Seal a connector plate to a robot's cast base against hose water, IP65. The plate is flat, 500 × 256 mm with 14 mm corners. The casting behind it is not machined, so expect waviness of some tenths of a millimetre and a rough skin. Its opening is 440 × 196 mm, with 15 mm corners, centred on the plate.

Six screws hold the plate, at x = −236, 0 and 236 and y = ±114 from its centre. Each has a steel spacer, 10 mm across and 4 mm long, that sets the gap between plate and casting. The plate comes off for repairs and goes back on, so the seal should recover. 400 a year.

An as-cast face rules out a thin, hard gasket, which would bridge the hollows. I choose closed-cell EPDM foam, 6 mm thick. The spacers squeeze it by a third, to 4 mm, so it follows the skin and can't be crushed by a strong hand. Closed cells don't soak up water, and the foam springs back when the plate comes off.

The shape is a frame with the plate's outline and the casting's opening, 30 mm wide all round. Six 10 mm holes take the spacers. They leave 11 mm of foam toward the opening, so water that creeps in along a screw still meets a seal.

A steel-rule die cuts outline, window and holes in one stroke. It is cheap enough for 400 pieces, where a moulded seal would need a tool and a groove.

The model, in build123d:

```python
"""Connector gasket."""

import math
from typing import NamedTuple
from build123d import *

def grid(xs, ys):
    return [(x, y) for x in xs for y in ys]


CENTRE = [(0, 0)]
STOCK = 3  # machining stock on cast faces
LEAD_IN = 0.8  # chamfer on seats and turned edges


class Seat(NamedTuple):
    """A round recess or bore below a face; cored is the diameter that is open already."""
    plane: Plane
    d: float
    depth: float
    cored: float = 0
    fit: bool = False
    is_sharp: bool = False  # a fit that lies too deep for the chamfer mill

    @property
    def lead_in(self):
        return LEAD_IN * (self.fit and not self.is_sharp)


class Pad(NamedTuple):
    """A round face that is milled flat; inside the diameter inner there is no metal."""
    plane: Plane
    d: float
    inner: float = 0
    stock: float = STOCK


class BackPad(NamedTuple):
    """A round face on the other side of a wall of that depth, milled through its bore."""
    plane: Plane
    d: float
    depth: float
    bore: float


class Spigot(NamedTuple):
    """A fitting outside diameter below a face, cut from the cast diameter."""
    plane: Plane
    d: float
    depth: float
    cast: float


class Slot(NamedTuple):
    """A straight cut with round ends along the face's own x."""
    plane: Plane
    length: float
    width: float
    depth: float


class Notch(NamedTuple):
    """A V with round ends along the face's own x; a zeroing gauge's pin rides down one flank and up the other."""
    plane: Plane
    length: float = 10
    depth: float = 2
    angle: float = 120


PANEL = (500, 256)
PANEL_WINDOW = (440, 196)
GASKET = 6
SPACER_D = 10
PANEL_SCREWS = grid((-236, 0, 236), (-114, 114))


def belt(outline, grow=0):
    """The face inside a belt led anticlockwise round circles (x, y, r); a negative r is a hollow. A bare number is an arc of that radius between its neighbours."""
    circles = []
    for k, entry in enumerate(outline):
        if not isinstance(entry, tuple):
            (ax, ay, ar), (bx, by, br) = outline[k - 1], outline[(k + 1) % len(outline)]
            span, to_a, to_b = math.hypot(bx - ax, by - ay), abs(entry - ar), abs(entry - br)
            way = math.atan2(by - ay, bx - ax) + math.copysign(math.acos((span**2 + to_a**2 - to_b**2) / (2 * span * to_a)), entry)
            entry = (ax + to_a * math.cos(way), ay + to_a * math.sin(way), entry)
        circles.append((entry[0], entry[1], entry[2] + grow))
    pairs = list(zip(circles, circles[1:] + circles[:1]))
    normals = [math.atan2(b[1] - a[1], b[0] - a[0]) - math.acos(round((a[2] - b[2]) / math.dist(a[:2], b[:2]), 11)) for a, b in pairs]
    on = lambda c, angle: Vector(c[0] + c[2] * math.cos(angle), c[1] + c[2] * math.sin(angle))
    edges = []
    for k, (a, b) in enumerate(pairs):
        sweep_angle = (normals[k] - normals[k - 1]) % math.copysign(math.tau, a[2])
        edges.append(Edge.make_three_point_arc(*(on(a, normals[k - 1] + sweep_angle * f) for f in (0, 0.5, 1))))
        if (on(a, normals[k]) - on(b, normals[k])).length > 1e-4:
            edges.append(Edge.make_line(on(a, normals[k]), on(b, normals[k])))
    return Face(Wire(edges))


def oblong(width, height, radius, x=0, y=0):
    """The corner circles of a rounded rectangle."""
    return [(x + i * (width / 2 - radius), y + j * (height / 2 - radius), radius) for i, j in ((1, -1), (1, 1), (-1, 1), (-1, -1))]


def cutter(points):
    """The room that a tool of this half section (radius, z) clears."""
    return Solid.revolve(Face(Wire.make_polygon([(r, 0, z) for r, z in dict.fromkeys(points)])), 360, Axis.Z)


def machine(features):
    """Cuts the features from the part that is being built."""
    for f in features:
        if isinstance(f, Slot):
            extrude(f.plane * belt([(-f.length / 2, 0, f.width / 2), (f.length / 2, 0, f.width / 2)]), f.depth, dir=-f.plane.z_dir, mode=Mode.SUBTRACT)
            continue
        if isinstance(f, Notch):
            half = f.depth * math.tan(math.radians(f.angle / 2))
            vee = Face(Wire.make_polygon([(0, -half, 0), (0, half, 0), (0, 0, -f.depth)]))
            extrude(f.plane * vee, f.length / 2, both=True, mode=Mode.SUBTRACT, clean=False)
            end = Solid.revolve(Face(Wire.make_polygon([(0, 0, 0), (0, -half, 0), (0, 0, -f.depth)])), 180, Axis.Z)
            add([end.moved(f.plane.location * Rot(0, 0, angle) * Pos(f.length / 2, 0)) for angle in (0, 180)], mode=Mode.SUBTRACT, clean=False)
            continue
        r = f.d / 2
        if isinstance(f, Pad):
            points = [(0, 0), (r, 0), (r, f.stock + 1), (0, f.stock + 1)]
        elif isinstance(f, BackPad):
            points = [(0, -f.depth), (r, -f.depth), (r, -f.depth - STOCK - 1), (0, -f.depth - STOCK - 1)]
        elif isinstance(f, Spigot):
            points = [(r - LEAD_IN, 0), (r, -LEAD_IN), (r, -f.depth), (f.cast / 2 + 1, -f.depth), (f.cast / 2 + 1, 0)]
        elif isinstance(f, Seat):
            points = [(0, 0), (r + f.lead_in, 0), (r, -f.lead_in), (r, -f.depth), (0, -f.depth)]
        else:
            mouth = [(f.sink[0] / 2, 0), (f.sink[0] / 2, -f.sink[1]), (r, -f.sink[1])] if f.sink[0] else [(r, 0)]
            point = [(0, -f.depth)] if f.through else [(f.drill_d / 2, -f.depth), (f.drill_d / 2, -f.drill_depth), (0, -f.drill_depth - 0.3 * f.drill_d)]
            points = [(0, 0), *mouth, (r, -f.depth), *point]
        tool = cutter(points)
        add([tool.moved(f.plane.location * Pos(*at)) for at in getattr(f, "at", CENTRE)], mode=Mode.SUBTRACT, clean=False)


def plate(outline, thickness, holes=(), windows=(), features=(), edge=0):
    """A flat piece on z = 0; holes are (diameter, places), windows are belt outlines, edge is the chamfer on all that is cut."""
    with BuildPart() as piece:
        with BuildSketch():
            add(belt(outline)) if isinstance(outline, list) else Circle(outline / 2)
            for d, places in holes:
                with Locations(*places):
                    Circle(d / 2, mode=Mode.SUBTRACT)
            for window in windows:
                add(belt(window), mode=Mode.SUBTRACT)
        extrude(amount=thickness)
        if edge:
            chamfer(piece.faces().filter_by(Plane.XY).edges(), edge)
        machine(features)
    return piece.part


CONNECTOR_GASKET = oblong(*PANEL, 14), oblong(*PANEL_WINDOW, 15), (SPACER_D, PANEL_SCREWS)


def gasket(outline, window, holes):
    return plate(outline, GASKET, [holes], [window])


result = gasket(*CONNECTOR_GASKET)
```
